Steel pins of 109.75 mm, hardened and ground, join a crosshead to the levers of two gripping arms through flat links, which run 0.5 mm from the crosshead's faces and 1.5 mm from the levers'. The eyes are bored 125 mm; they are 180 mm deep in the crosshead, where a narrower middle leaves a seat of 85 mm from each face, and 178 mm deep with a plain bore in the levers. Each eye needs a bearing at both ends, and grease arrives through the pin at the middle. One end takes 670 kN while a workpiece is held, but the joint turns only with the tongs empty, through less than 40°. Scale dust is about. Twenty-four a year.

High load at rest and slow movement without it suit a plain greased bush. I turn it from phosphor bronze, which spares the hardened pin and tolerates some dust.

The bush is 85 mm long, the full depth of the crosshead's seat. Two of them leave 10 mm free in the crosshead and 8 mm in a lever, and grease spreads from that gap to both. The pressure is 670,000 / (110 × 83) = 73 MPa, less its chamfers, which is acceptable because nothing turns under it.

The outside is 125.09 mm, so it presses in with 0.09 mm and needs no other hold. That closes the 110 mm bore by about 0.08 mm, so the pin keeps some 0.17 mm of play, which is enough for slow turning in grease. There is no flange, because the links run close to the eyes' faces. The same bush fits all eight seats.

CAD program (CadQuery, mm):

```python
"""Link bush."""

import cadquery as cq

PRESS = 0.09
LINK_PIN = 110
LINK_SEAT = 125
LINK_BUSH_L = 85

bush = (
    cq.Workplane("XY")
    .circle((LINK_SEAT + PRESS) / 2)
    .circle(LINK_PIN / 2)
    .extrude(LINK_BUSH_L)
    .faces("<Z or >Z")
    .edges()
    .chamfer(1.0)
)

result = bush
```
